A small optics housing on a track trolley needs its open side closed against spray. The opening is 104 x 66 mm with 14 mm corners, and its centre is the datum. A 2 mm rubber cord runs round it, 2.6 mm outside the edge, in a groove 1.5 mm deep. Four M4 threads stand 54 mm to each side and 35 mm above and below.

The metal face round the opening reaches 60 mm to each side, 41 mm down and 69 mm up. One 5 mm cable leaves through an M12 x 1.5 gland, 5 mm to one side and 11 mm above the centre. The housings come in left and right versions, exact mirror images, and one stock item should serve both. It is opened now and then for cleaning. Four a year.

A flat plate is enough, because the groove for the seal is in the housing. I cut it by laser from 4 mm 6061, finish the holes on the drill press and paint it.

It measures 120 x 82 mm: flush with the housing's sides and lower edge, and as far above the centre as below. With the four 4.5 mm screw holes on a symmetric rectangle, the plate can be turned over. The gland's thread goes right through, so its 5 mm offset then falls on the other side, and the same plate fits left and right housings.

The screws lie outside the cord, so their holes need no seals of their own. The 4 mm thickness gives the M12 x 1.5 gland between two and three turns of thread, enough for a light cable, and keeps the plate stiff between screws up to 108 mm apart.

The part in build123d (millimetres):

```python
"""Rail head cover. The origin is the middle of its lower edge, 41 below the centre of the housing's opening; y runs up."""

from collections import namedtuple
from build123d import *

Z = Vector(0, 0, 1)
BASE = (Align.CENTER, Align.CENTER, Align.MIN)
PITCH = {3: 0.5, 4: 0.7, 5: 0.8, 6: 1.0, 8: 1.25, 10: 1.5, 12: 1.75, 16: 2.0}
CLEAR = {3: 3.4, 4: 4.5, 5: 5.5, 6: 6.6, 8: 9, 10: 11, 12: 13.5}
SINK = 2.24  # head of an ISO 10642 screw, in diameters
Bore = namedtuple("Bore", "at along d depth kind", defaults=("plain",))  # plain, tapped, blind, sunk, reamed or gland (a thread of pitch 1.5)
Plate = namedtuple("Plate", "t outline corner holes bores windows", defaults=((), (), ()))


def oblong(x0, y0, x1, y1):
    return [(x0, y0), (x1, y0), (x1, y1), (x0, y1)]


def corners(x, y):
    return [(-x, -y), (x, -y), (x, y), (-x, y)]


def clear(points, screw):
    return [(x, y, CLEAR[screw]) for x, y in points]


HOUSING_L = 120
HOUSING_WALL = 8
ROOM_H = 66
ROOM_Y = HOUSING_WALL + ROOM_H / 2
COVER_SCREWS = [(x, ROOM_Y + y) for x, y in corners(HOUSING_L / 2 - 6, ROOM_Y - 6)]
HEAD_GLAND_AT = (5, 52)
HEAD_COVER = Plate(4, oblong(-HOUSING_L / 2, 0, HOUSING_L / 2, 2 * ROOM_Y), 4, clear(COVER_SCREWS, 4), [Bore((*HEAD_GLAND_AT, 4), -Z, 12, 4, "gland")])


def drill(bores):
    """Takes the holes out of the piece that is being built; threads stand at their major diameter."""
    for at, along, d, depth, kind in bores:
        with Locations(Plane(at, z_dir=along)):
            Cylinder((CLEAR[d] if kind == "sunk" else d) / 2, depth, align=BASE, mode=Mode.SUBTRACT)
            if kind == "sunk":
                Cone(SINK * d / 2, d / 2, (SINK - 1) * d / 2, align=BASE, mode=Mode.SUBTRACT)
            if kind == "blind":
                Cylinder((d - PITCH[d]) / 2, depth + 4 * PITCH[d], align=BASE, mode=Mode.SUBTRACT)


def rounded_outline(points, corner):
    """A polygon with round corners; a point's third number is its own radius."""
    turn = sum(a[0] * b[1] - b[0] * a[1] for a, b in zip(points, points[1:] + points[:1]))
    with BuildSketch() as outline:
        Polygon(*[p[:2] for p in (points if turn > 0 else points[::-1])], align=None)
        for x, y, *own in points:
            if radius := own[0] if own else corner:
                fillet(outline.vertices().sort_by_distance((x, y, 0))[0], radius)
    return outline.sketch


def plate_blank(plate):
    """The flat shape with its cut holes and windows; an outline that is one number is a disc's diameter."""
    with BuildSketch() as blank:
        if isinstance(plate.outline, list):
            add(rounded_outline(plate.outline, plate.corner))
        else:
            Circle(plate.outline / 2)
        for d in {hole[2] for hole in plate.holes}:
            with Locations(*[hole[:2] for hole in plate.holes if hole[2] == d]):
                Circle(d / 2, mode=Mode.SUBTRACT)
        for x, y, length, width, radius, *turn in plate.windows:
            with Locations((x, y)):
                RectangleRounded(length, width, radius, *turn, mode=Mode.SUBTRACT)
    return blank.sketch


plate = HEAD_COVER

with BuildPart() as piece:
    extrude(plate_blank(plate), plate.t, dir=Z)
    drill(plate.bores)

result = piece.part
```
